Two aluminium plates, 166 mm across, slide into the pocket of a vacuum valve and must stop exactly centred on the port axis, where they spread apart by 3.5 mm while pushed against this stop with up to 270 N. The stop sits in a 24 mm hole in the pocket's end wall: measured from the port axis, the wall is at 85.5 mm and the hole's floor at 92.5 mm, and the last 0.5 mm of the hole is only 23.75 mm wide. The plates' rims lie between 5 and 13.5 mm either side of the hole's centre, and the place sees high vacuum and 120 °C.

The plates strike this piece and then slide across it, so it should be softer than aluminium, release little gas and stand 120 °C. PEEK does all three. It is turned from bar.

The plates' radius is 83 mm and the hole's floor is 92.5 mm from the axis, so the length is 9.5 mm. That leaves 2.5 mm standing out of the wall, and the plates never touch the end wall.

The diameter is 24.08 mm, a 0.08 mm press fit that needs no screw or adhesive in the vacuum. The inner end tapers by 0.5 mm in radius over 1 mm. This leads it into the hole and clears the narrow step at the bottom. A 2 mm hole through the middle vents the space behind, which would otherwise leak trapped air slowly.

CAD program (OpenSCAD, mm):

```openscad
// Buffer. Both plates stop on it, and slide across it as they spread. The hole vents its seat.
// z = 0 is the end on the seat's floor, 92.5 mm from the port axis; z runs toward that axis.

$fn = 96;

room_stop = 85.5;
buffer_d = 24;  // the plates' stop
buffer_deep = 7;
buffer_tight = 0.08;
buffer_vent = 2;
plate_r = 83;
buffer_l = room_stop + buffer_deep - plate_r;

r = (buffer_d + buffer_tight) / 2;
vent = buffer_vent / 2;

// The solid of a half section, given as [radius, z], about Z.
module turned(points) {
    rotate_extrude() polygon(points);
}

turned([[vent, 0], [r - 0.5, 0], [r, 1], [r, buffer_l], [vent, buffer_l]]);
```
